- Drives both belts of a robot's lift from one gearbox, so that the two sides rise together.
- Distances are along the shaft from the gearbox's middle.
- Gearbox: hollow shaft, bore 30 with an 8 mm keyway, from -54 to +71. It is already in place when the shaft goes in from the side. An M6 set screw in the hollow shaft, at +63, bears on the key.
- Two flange bearings, bore 30, with inner rings from 257 to 295 on each side, locked by set screws.
- Two belt pulleys, bore 30 with an 8 mm keyway, from 322 to 374 on each side.
- Side skins at 385 limit the length.
- Peak belt pull 2.5 kN on each pulley, at a radius of 40.7 mm; about 140 rpm.
- Keys are 8 x 7 x 45.
- 100 a year.

Everything on this shaft has a 30 mm bore and has to pass over it from an end, so there can be no shoulders. That leaves a plain bar: bright C45, sawn to 754 mm, faced and chamfered. It ends 8 mm short of each skin.

The belt pulls 81 mm outside the middle of the bearing ring. At peak that is 2.5 kN × 81 mm = 203 N·m, or 76 MPa in a 30 mm bar, before the belt's pretension. Torsion adds 102 N·m, or 19 MPa. C45 has ample reserve for both.

Each pulley gets a keyway 45 long at its end of the shaft. The gearbox's keyway is longer, from 25 to 135. The hollow shaft ends at 71, which leaves 64 mm of open keyway beside it. The 45 mm key drops in there after the shaft is through, and slides into the bore. It then lies from 25 to 70, and the set screw at 63 keeps it from sliding back out.

CAD program (CadQuery, mm):

```python
"""Lift shaft."""

import cadquery as cq

SIDES = (-1, 1)  # the shaft's two ends
LIFT_SHAFT_D = 30
LIFT_SHAFT_HALF = 377
LIFT_KEY, LIFT_KEY_Y, LIFT_KEYWAY_Y = (8, 7, 45), 348, (25, 135)  # DIN 6885
KEY_DEPTH = {6: 3.5, 8: 4}


def keyway(w, length, middle, shaft_d, h):
    """The cutter of a DIN 6885 seat on the +x side of a shaft along z."""
    return (
        cq.Workplane("YZ", origin=(shaft_d / 2 - KEY_DEPTH[w], 0, middle))
        .slot2D(length, w, 90)
        .extrude(h)
    )


w, h, length = LIFT_KEY
shaft = (
    cq.Workplane("XY")
    .circle(LIFT_SHAFT_D / 2 - 0.01)
    .extrude(LIFT_SHAFT_HALF, both=True)
    .faces("<Z or >Z")
    .edges()
    .chamfer(1)
)
for s in SIDES:
    shaft = shaft.cut(keyway(w, length, s * LIFT_KEY_Y, LIFT_SHAFT_D, h))
shaft = shaft.cut(keyway(w, LIFT_KEYWAY_Y[1] - LIFT_KEYWAY_Y[0], sum(LIFT_KEYWAY_Y) / 2, LIFT_SHAFT_D, h))  # the key slides along it into the gearbox

result = shaft
```
